- The last piece of a robot arm: tools are bolted to it, and it turns with the final axis.
- Tool side: ISO 9409-1-80-6-M8, so 100 h8 outside, 50 H7 pilot 6 mm deep, six M8 on an 80 mm circle from 0°, and an 8 mm dowel at 90°.
- Datum: the front of the bearing's inner ring. The tool face lies 14 mm ahead.
- Inner ring: 46 mm bore, 73 mm outside, with M5 threads on a 62 mm circle at 30°, 150°, 210°, 270° and 330°.
- The outer ring stands still, 0.5 mm behind the datum, out to 110 mm.
- A steel liner is pressed in from behind, 42 mm across, up to 8 mm ahead of the datum. A cable passes through it. The liner's collar, 45.85 mm across, ends 3 mm behind the datum.
- A 4 mm gauge pin has to find the zero position from the side, at 270° and 7.5 mm ahead of the datum. The gauge's other pin goes into the wrist at the same angle, 23 mm behind the datum.
- Load: 96 N m of tilt and 52 N m of twist at peak.
- 200 a year.

Tools come and go on this face, so its threads and pilot must last: I turn it from C45 and blacken it. Pilot, outside and bearing spigot are all turned about one axis.

Behind, a spigot of 45.96 mm centres it in the bearing. A raised land 72 mm across and 1 mm high rests on the inner ring only, and leaves 1.5 mm to the ring that stands still.

Five M5 screws hold it, their heads sunk in counterbores 8 mm deep, so any tool sits flat. There is no sixth at 90°, because its counterbore would come within 0.25 mm of the dowel hole. Five are enough: with that gap in the circle, 96 N m puts roughly 96 / (2 × 0.031) = 1.5 kN on the hardest-worked screw, the one at 270°.

The M8 threads go right through, 13 mm deep. Nothing stops a screw that is too long: 14.5 mm below the tool face it jams against the ring that stands still, so a tool's screws may reach in 14 mm at most. The liner's seat is a plain 42 mm bore that opens into the pilot. The gauge pin has a reamed hole in the rim, 8 mm deep.

CAD program (OpenSCAD, mm):

```openscad
// Tool flange. It turns about z, and its tool face looks toward +z at z = 100. The datum, the front of the bearing's inner ring, is at z = 86. Angles count from +x toward +y.

$fn = 96;
eps = 0.01;

LEAD = 0.5;
PLAY = 0.04;
CLEAR_M5 = 5.5;
SPOT_M5 = 9.5;

FLANGE = 100;
WRIST_BORE = 42;
ROLLER_BEARING = [46, 73, 110, 86];  // bore, inner ring, outside, level of the front
FLANGE_SCREWS = [for (k = [1:5]) 90 + 60 * k];
FLANGE_SCREWS_D = 62;

// ISO 9409-1-80-6-M8
FLANGE_D = 100;
FLANGE_PILOT = 50;
FLANGE_HOLES = [for (k = [0:5]) 60 * k];
FLANGE_HOLES_D = 80;
FLANGE_DOWEL = 90;
TOOL_SCREW = 8;
TOOL_DOWEL = 8;

FLANGE_SEAT = FLANGE - 8;

module polar(r, angle) {
    rotate(angle) translate([r, 0, 0]) children();
}

// Drilled deeper than it is reamed, with its side on z = 0.
module reamed(d, depth, deeper, above = eps) {
    r = d / 2;
    core = r - 0.1;
    pilot = depth + deeper;
    rotate_extrude()
        polygon([[0, above], [0, -pilot - 0.6 * core], [core, -pilot],
                 [core, -depth], [r, -depth], [r, above]]);
}

// The turned piece, with a chamfer on each outer corner.
module flange_body() {
    datum = ROLLER_BEARING[3];
    start = datum - 3;
    spigot = (ROLLER_BEARING[0] - PLAY) / 2;
    shoulder = (ROLLER_BEARING[1] - 1) / 2;
    shoulder_lead = 1 / 3;
    rim = FLANGE_D / 2;
    bore = WRIST_BORE / 2;
    pilot = FLANGE_PILOT / 2;
    pilot_floor = FLANGE - 6;

    rotate_extrude($fn = 192)
        polygon([
            [spigot - LEAD, start], [spigot, start + LEAD],
            [spigot, datum],
            [shoulder - shoulder_lead, datum], [shoulder, datum + shoulder_lead],
            [shoulder, datum + 1],
            [rim - LEAD, datum + 1], [rim, datum + 1 + LEAD],
            [rim, FLANGE - LEAD], [rim - LEAD, FLANGE],
            [pilot + LEAD, FLANGE], [pilot, FLANGE - LEAD],
            [pilot, pilot_floor],
            [bore + LEAD, pilot_floor], [bore, pilot_floor - LEAD],
            [bore, start + LEAD], [bore + LEAD, start]
        ]);
}

difference() {
    flange_body();

    for (angle = FLANGE_SCREWS)
        polar(FLANGE_SCREWS_D / 2, angle) {
            // screw seats
            translate([0, 0, FLANGE_SEAT]) cylinder(d = SPOT_M5, h = 9);
            // screws
            translate([0, 0, ROLLER_BEARING[3] - 1])
                cylinder(d = CLEAR_M5, h = FLANGE_SEAT - ROLLER_BEARING[3] + 1 + eps);
        }

    // tool screws, with a flat of each hole toward the shoulder that it just clears
    for (angle = FLANGE_HOLES)
        polar(FLANGE_HOLES_D / 2, angle)
            translate([0, 0, ROLLER_BEARING[3] - 1])
                rotate(180 / $fn)
                    cylinder(d = TOOL_SCREW, h = FLANGE - ROLLER_BEARING[3] + 2);

    // dowel
    polar(FLANGE_HOLES_D / 2, FLANGE_DOWEL)
        translate([0, 0, FLANGE]) reamed(TOOL_DOWEL, 8.5, 1);

    // mastering pin seat
    translate([0, -FLANGE_D / 2, FLANGE - 6.5])
        rotate([90, 0, 0]) reamed(4, 8, 0.1, 1.5);
}
```
